Design the front wall of a desktop robot's body, 1,500 a year, which pupils put together without glue. It fills a space 72 mm wide between two side walls and 60 mm high between floor and top. In the middle of each of those four neighbours' edges, on the wall's own centre lines, is a slot 12.25 × 3.25 mm through 3 mm of wood. No screw reaches this wall. It must show the kit's mark across a desk: four stylised letters in a row, a wedge, a circle, a step and a bar, at least 12 mm high. When a hand leans on the robot, the top can sag onto the wall's upper edge with about 70 N.

With a slot on every side and no screws, the wall can be trapped: one 12 mm tab on each edge, reaching 3 mm through its neighbour. I cut it from 3 mm birch plywood by laser. The panel itself is 71.6 × 59.6 mm, 0.2 mm short at each edge, so that it never holds the screwed joints apart. Chamfers of 0.5 mm lead the tabs in.

The laser cuts the letters right through in the same pass, which saves printing. They fill a band 46 × 14 mm at mid height. None of the four has an island that would drop out. The thinnest webs between them are 2.5 mm. The 12.8 mm of solid wood at each end of the band carries the sagging top: 70 N / (2 × 12.8 × 3) is under 1 MPa.

CAD program (build123d, mm):

```python
"""Body front."""

from build123d import *

PLY = 3  # birch plywood
RIM = 3  # walls stand this far past the plates that they hold
LEAD_IN = 0.5  # chamfer on each tab
PANEL_TAB = 12  # tabs of body front and rear
PANEL_GAP = 0.2  # at edges that no screw draws up
BODY_W, BODY_H = 78, 72
BODY_INNER = BODY_W - 2 * PLY
PANEL_H = BODY_H - 2 * (RIM + PLY)
OPENING_H, OPENING_SPAN = 14, 46  # band of four openings in the front
OPENING_WEDGE_W, OPENING_BAR_W = 10, 7
OPENING_STEP_X, OPENING_STEP_W, OPENING_STEP_NOTCH = 3.5, 10, 2.5


def tabs(places, width, rotation=0):
    """Tabs through a wall, each centred on that wall's inner face, with lead-in corners."""
    x, y = PLY, width / 2
    corners = [(x, y - LEAD_IN), (x - LEAD_IN, y), (LEAD_IN - x, y), (-x, y - LEAD_IN)]
    with places:
        Polygon(*corners, *[(-u, -v) for u, v in corners], align=None, rotation=rotation)


def holes(places, d):
    with places:
        Circle(d / 2, mode=Mode.SUBTRACT)


def body_panel_outline():
    """Front and rear: one tab on each edge."""
    Rectangle(BODY_INNER - 2 * PANEL_GAP, PANEL_H - 2 * PANEL_GAP)
    tabs(GridLocations(BODY_INNER, 0, 2, 1), PANEL_TAB)
    tabs(GridLocations(0, PANEL_H, 1, 2), PANEL_TAB, rotation=90)


left, high = -OPENING_SPAN / 2, OPENING_H / 2
step_right, step_mid = OPENING_STEP_X + OPENING_STEP_W, OPENING_STEP_X + OPENING_STEP_W / 2
with BuildPart() as front:
    with BuildSketch():
        body_panel_outline()
        # four openings right through the panel, in the shapes of stylised letters: a wedge, a circle, a step and a bar
        Polygon((left, -high), (left + OPENING_WEDGE_W, -high), (left, high), align=None, mode=Mode.SUBTRACT)
        holes(Locations((left + OPENING_WEDGE_W + high, 0)), OPENING_H)
        Polygon((OPENING_STEP_X, -high), (step_mid, -high), (step_mid, 0), (step_right, 0), (step_right - OPENING_STEP_NOTCH, high / 2),
                (step_right, high), (OPENING_STEP_X, high), align=None, mode=Mode.SUBTRACT)
        with Locations((-left - OPENING_BAR_W / 2, 0)):
            Rectangle(OPENING_BAR_W, OPENING_H, mode=Mode.SUBTRACT)
    extrude(amount=PLY)

result = front.part
```
